A small motor's commutator has five of these conductors, spaced at 72° in a moulded insulating body, so 250,000 are needed each year. Each takes two coil ends of 0.18 mm wire, which are welded on at its front, and passes up to 3 A to a brush. From the front of the running surface, at 3.5 mm radius, the brush covers 2.1 to 4.3 mm. A ring of 7.2 mm bore is soldered on with its front face 0.9 mm back. The insulating body has a flange from 0.5 to 1.7 mm ahead and ends 5.7 mm behind; inside it runs a 2.97 mm steel shaft, which must stay insulated. The conductor may not lift at 10,000 rpm.

Current calls for copper, blanked from strip and formed in a press.

The bar is 0.5 mm thick and 4.5 mm long, so the brush stays fully on it. It spans 62° of its 72°, which leaves 0.6 mm between neighbours at the surface.

At the front a 1.2 mm wide hook folds back over the bar, leaving a 0.18 mm eye for the wire. Its end lies 0.9 mm back, where the ring is soldered. Beside it two prongs run 1.3 mm forward, so 0.8 mm of each is held in the body's flange.

At the rear a 1.2 mm wide anchor turns 120° inward. It hooks into the insulation and stops the bar lifting, yet ends about 0.5 mm short of the shaft. The bar is therefore held at both ends, and nothing lies in the brush's path.

The part in build123d (millimetres):

```python
"""Segment. A bar with a hook between two prongs at its front, and an anchor that turns in under its rear end.
The open hook leans back over the track, away from the winding; an electrode closes it against the bar, on the wire."""

from math import cos, pi, radians, sin
from build123d import *

COIL_WIRE = 0.18
TRACK_R = 3.5
SEGMENT_T = 0.5
SEGMENT_SPAN = 62
SEGMENT_BEND = 0.4
HOOK_WIDTH = 1.2
HOOK_LENGTH = 0.9
HOOK_SLIT = 0.4
HOOK_LEAN = 30
TRACK_LENGTH, PRONG_LENGTH, ANCHOR_LENGTH = 4.5, 1.3, 0.2
OUTWARD = (Align.MIN, Align.CENTER)


def polar(radius, angle):
    return radius * cos(radians(angle)), radius * sin(radians(angle))


def sector(radius, span):
    """A wedge about +x that covers the given radius."""
    with BuildSketch() as sketch:
        Polygon((0, 0), *[polar(2 * radius, span * k / 2) for k in (-1, 0, 1)], align=None)
    return sketch.sketch


closed = True

middle, open_r, open_angle = TRACK_R - SEGMENT_T / 2, SEGMENT_BEND + SEGMENT_T / 2, 90 + HOOK_LEAN
closed_r = (COIL_WIRE + SEGMENT_T) / 2
hook_r, hook_angle = (closed_r, 180) if closed else (open_r, open_angle)
with BuildPart() as segment:
    with BuildSketch():
        Circle(TRACK_R)
        Circle(TRACK_R - SEGMENT_T, mode=Mode.SUBTRACT)
        add(sector(TRACK_R, SEGMENT_SPAN), mode=Mode.INTERSECT)
    extrude(amount=TRACK_LENGTH)
    with BuildSketch():
        add(segment.faces().sort_by(Axis.Z)[0])
        Rectangle(2 * TRACK_R, HOOK_WIDTH + 2 * HOOK_SLIT, align=OUTWARD, mode=Mode.SUBTRACT)
    extrude(amount=PRONG_LENGTH, dir=(0, 0, -1))
    with BuildPart():
        with BuildSketch(Plane.XZ):
            with BuildLine():
                eye = JernArc((middle, 0), (0, -1), hook_r, hook_angle)
                PolarLine(eye @ 1, HOOK_LENGTH + pi * closed_r - eye.length, direction=eye % 1)
                heel = JernArc((middle, TRACK_LENGTH), (0, 1), open_r, open_angle)
                PolarLine(heel @ 1, ANCHOR_LENGTH, direction=heel % 1)
            trace(line_width=SEGMENT_T)
        revolve(axis=Axis.Z)
        with Locations((TRACK_R, 0)):
            Box(2 * TRACK_R, HOOK_WIDTH, 4 * TRACK_LENGTH, mode=Mode.INTERSECT)

result = segment.part
```
